Water must not follow a motor's power lead through the plastic wall where it enters.

- Lead: round jacket, 6.5 mm.
- Wall: 2 mm thick, with a hole of 8.1 mm.
- Inside the wall, a metal ferrule is crimped on the jacket. Its rim is 10.3 x 8.9 mm with R1 corners and lies 1 mm from the wall's inner face. A pull on the lead presses this rim toward the wall.
- Room for anything inside the wall: 10.7 mm between two ribs, and 4.8 mm above the lead's axis.
- Protection IP65, at up to 110 °C beside the hot housing.
- Quantity: 60,000 a year.

The seal has to grip jacket and hole together, so it is a sleeve with a 6.5 mm bore and 8.5 mm outside. In the 8.1 mm hole its 1 mm wall is squeezed by 0.2 mm, or 20%. The sleeve is 2 mm long, as the wall is thick.

Inside, a rim 1 mm thick fills the space between wall and ferrule. It copies the ferrule's 10.3 x 8.9 mm outline, so a pull on the lead presses it flat against the wall over its whole face. The rim is also larger than the hole, so the bush cannot be drawn out with the lead. The oblong shape fits between the ribs with 0.2 mm a side.

Fluororubber keeps its spring at 110 °C. The bush is pressed in a mould parted at the rim's face.

The model, in build123d:

```python
"""Power bush."""

from build123d import *

BLOCK_WALL = 2
POWER_D = 6.5
BUSH_WALL = 1
BUSH_RIM_T = 1
RIM_OVER_W, RIM_OVER_H = 3.8, 2.4  # the rims of bush and ferrule, over their lead
UNDER = (Align.CENTER, Align.CENTER, Align.MAX)


def at(z):
    return Plane.XY.offset(z)


def lead_rim(cable):
    """Oblong, so that it can't turn between the two ribs inside the wall."""
    return RectangleRounded(cable + RIM_OVER_W, cable + RIM_OVER_H, 1, mode=Mode.PRIVATE)


cable = POWER_D
wall = BLOCK_WALL

d = cable + 2 * BUSH_WALL
with BuildPart() as sleeve:
    Cylinder(d / 2, wall, align=UNDER)
    with BuildSketch(at(-wall)):
        add(lead_rim(cable))
    extrude(amount=-BUSH_RIM_T)
    Hole(cable / 2)

result = sleeve.part
```
